Under the foam of a salon chair, something must keep the sitter from sinking between the frame's tubes. Positions are from the lifting post's axis, forward positive, and from the seat plate's top.

Two side rails of 20 mm square tube run 165 mm left and right of the middle. Their centre line goes from 310 mm forward, 56 mm up, through 180/73 to −254/−2, and then up the back, with 140 mm radii at the corners. Cross rails of the same tube lie level with them at about 295, 142, 60 and −60 mm.

At 162 mm forward, a 20 mm round post lies across the top of each side rail and ends 155 mm from the middle. A sitter presses with 2,000 N through about 40 mm of foam, over some 200 × 200 mm. The foam is poured round it all. 2,000 a year.

A thin sheet can carry the sitter as a hammock, pulled tight between the side rails. For 2,000 N over 200 mm of its length and a 310 mm span, I estimate about 115 MPa of tension in 1 mm steel, if the rails don't pull in. Mild steel S235 takes that and welds easily. A small hard load, such as a knee, is worse and needs a test.

The pan is 330 mm wide, so each edge ends on a rail's centre line and leaves half the rail's top for stitch welds. It is about 533 mm long. It lies on the rails and cross rails, and its rear end follows the rails some 58° round the bend, where the sitter's hips press back.

Each side has a notch, 32 mm long and 12 mm deep, which clears the arm's post by 6 mm along the rail and 2 mm at its end. The blank is cut flat by laser and then rolled, so it needs no press tool.

The part in OpenSCAD (millimetres):

```openscad
// Seat pan. x runs forward from the lifting post's axis; the seat plate's top is at z = 462.

$fn = 360;

SIDES = [1, -1];
RAIL = 20;
RAIL_Y = 165;
RAIL_R = 140;
RAIL_PATH = [[310, 518], [180, 535], [-254, 460], [-252, 788]];
PAN_T = 1;
SEAT_PAN = [5, 545];
NOTCH_AT = 144;
NOTCH_W = 32;
NOTCH_IN = 12;

// The rail's straights and bends, as [length, turn]
VECTORS = [for (i = [0:2]) RAIL_PATH[i + 1] - RAIL_PATH[i]];
HEADINGS = [for (v = VECTORS) atan2(v[1], v[0])];
TURNS = [for (i = [0:1])
    let (turn = HEADINGS[i + 1] - HEADINGS[i])
    turn - 360 * round(turn / 360)];
SETBACKS = [for (turn = TURNS) RAIL_R * tan(abs(turn) / 2)];
RAIL_LINE = [
    [norm(VECTORS[0]) - SETBACKS[0], 0],
    [RAIL_R * abs(TURNS[0]) * PI / 180, TURNS[0]],
    [norm(VECTORS[1]) - SETBACKS[0] - SETBACKS[1], 0],
    [RAIL_R * abs(TURNS[1]) * PI / 180, TURNS[1]],
];

// A place along the rail's middle line, height above it: x, z and heading.
function on_line(distance, height, start = RAIL_PATH[0], heading = HEADINGS[0], i = 0) =
    let (
        length = RAIL_LINE[i][0],
        turn = RAIL_LINE[i][1],
        d = min(distance, length),
        bend = turn * d / length,
        chord = turn == 0 ? d : 2 * RAIL_R * sin(abs(bend) / 2),
        place = start + chord * [cos(heading + bend / 2), sin(heading + bend / 2)],
        end_heading = heading + bend
    )
    distance > length && i < len(RAIL_LINE) - 1
        ? on_line(distance - d, height, place, end_heading, i + 1)
        : [
            place[0] + height * sin(end_heading),
            place[1] - height * cos(end_heading),
            end_heading
        ];

// Distances along a bend, one for each facet's end
function bend_steps(from, to) =
    let (n = ceil($fn * (to - from) / (2 * PI * RAIL_R)))
    [for (i = [0:n]) from + (to - from) * i / n];

// A sheet that lies on the rails' upper side.
module pan(span) {
    bend_1 = RAIL_LINE[0][0];
    bend_1_end = bend_1 + RAIL_LINE[1][0];
    bend_2 = bend_1_end + RAIL_LINE[2][0];
    steps = concat(
        [span[0]],
        bend_steps(bend_1, bend_1_end),
        bend_steps(bend_2, span[1])
    );

    low = [for (s = steps) let (p = on_line(s, RAIL / 2)) [p[0], p[1]]];
    top = [for (i = [len(steps) - 1:-1:0])
        let (p = on_line(steps[i], RAIL / 2 + PAN_T)) [p[0], p[1]]];

    rotate([90, 0, 0])
        linear_extrude(height = 2 * RAIL_Y, center = true)
            polygon(concat(low, top));
}

// notches round the arms' front posts; NOTCH_AT runs along the sheet's middle and ends in the first bend
PAN_HEIGHT = (RAIL + PAN_T) / 2;
STRAIGHT = RAIL_LINE[0][0] - SEAT_PAN[0];
notch_distance = RAIL_LINE[0][0] + (NOTCH_AT - STRAIGHT) * RAIL_R / (RAIL_R + PAN_HEIGHT);
notch = on_line(notch_distance, PAN_HEIGHT);

difference() {
    pan(SEAT_PAN);
    for (side = SIDES)
        translate([notch[0], side * RAIL_Y, notch[1]])
            rotate([0, -notch[2], 0])
                cube([NOTCH_W, 2 * NOTCH_IN, RAIL], center = true);
}
```
